Twigs and spray come through the cooling slots in a walking robot's chest, and the battery sits right behind them. Design something that keeps them off it and still lets the air in.

x is measured from the middle, y rearward, z up from the ground. The chest wall's inner face lies at y −100.5. It has two fields of eight slots, 74 x 4.5, slanted 20°, with their middles at x ±48, z 680 to 767.5. The battery's front parts begin at y −65; it is 204 wide and stands from z 702 to 852. The torso's side walls are at about x ±120.

M4 screws come from the front through four bosses that end at y −95, at x ±95, z 684 and 842. The fans draw 36 m³/h in all. It gets damp in there. 20 a year.

A flat sheet standing off the wall is enough: what flies straight in hits it, and the air turns round its edge. It is laser cut from 1.21 mm 5052 and anodised against the damp. There is no bend.

Against the bosses it leaves 5.5 mm to the wall. Along its edge of some 815 mm that makes about 45 cm², so 36 m³/h pass at roughly 2.2 m/s.

The slots' ends reach up to about z 782, and the sheet goes to 802. It starts at 676. The lowest slot ends lie below that, but straight behind them there is no battery. Only two horns run on to z 850, for the upper screws; between them the sheet is cut away, which leaves the air a way over the top.

The four holes are 5.4, for clinched M4 nuts. The screws come from outside, where no hand reaches the back.

The model, in OpenSCAD:

```openscad
// Baffle. It keeps twigs and spray that come through the vents off the battery; the air goes round its edges.

$fn = 96;

TORSO_Y = 103;
CHEST_SCREW_X = 95;
CHEST_SCREW_Z = [684, 842];
CLINCH_HOLE = 5.4;
// the sheet behind the vents, and its front face
BAFFLE_T = 1.21;
BAFFLE_Y = 8 - TORSO_Y;
BAFFLE_EDGE = 8;
NOTCH_R = 12;

half = CHEST_SCREW_X + BAFFLE_EDGE;
low = CHEST_SCREW_Z[0];
high = CHEST_SCREW_Z[1];

// Rounds the outer corners by outer and the inner ones by inner.
module rounded(outer, inner) {
    offset(r = -inner) offset(delta = inner)
        offset(r = outer) offset(delta = -outer)
            children();
}

// A polygon that is symmetric about the sketch's upright, from its right half.
module both_sides(corners) {
    polygon(concat(
        corners,
        [for (i = [len(corners) - 1 : -1 : 0]) [-corners[i][0], corners[i][1]]]
    ));
}

// Extrudes an outline between two levels of y: its x is x, its y is z.
module slab(start, end) {
    translate([0, end, 0])
        rotate([90, 0, 0])
            linear_extrude(height = end - start)
                children();
}

module baffle() {
    slab(BAFFLE_Y, BAFFLE_Y + BAFFLE_T)
        difference() {
            rounded(BAFFLE_EDGE, NOTCH_R)
                both_sides([
                    [half, low - BAFFLE_EDGE],
                    [half, high + BAFFLE_EDGE],
                    [half - 20, high + BAFFLE_EDGE],
                    [half - 30, high - 40]
                ]);
            for (x = [-CHEST_SCREW_X, CHEST_SCREW_X], z = CHEST_SCREW_Z)
                translate([x, z])
                    circle(d = CLINCH_HOLE);
        }
}

baffle();
```
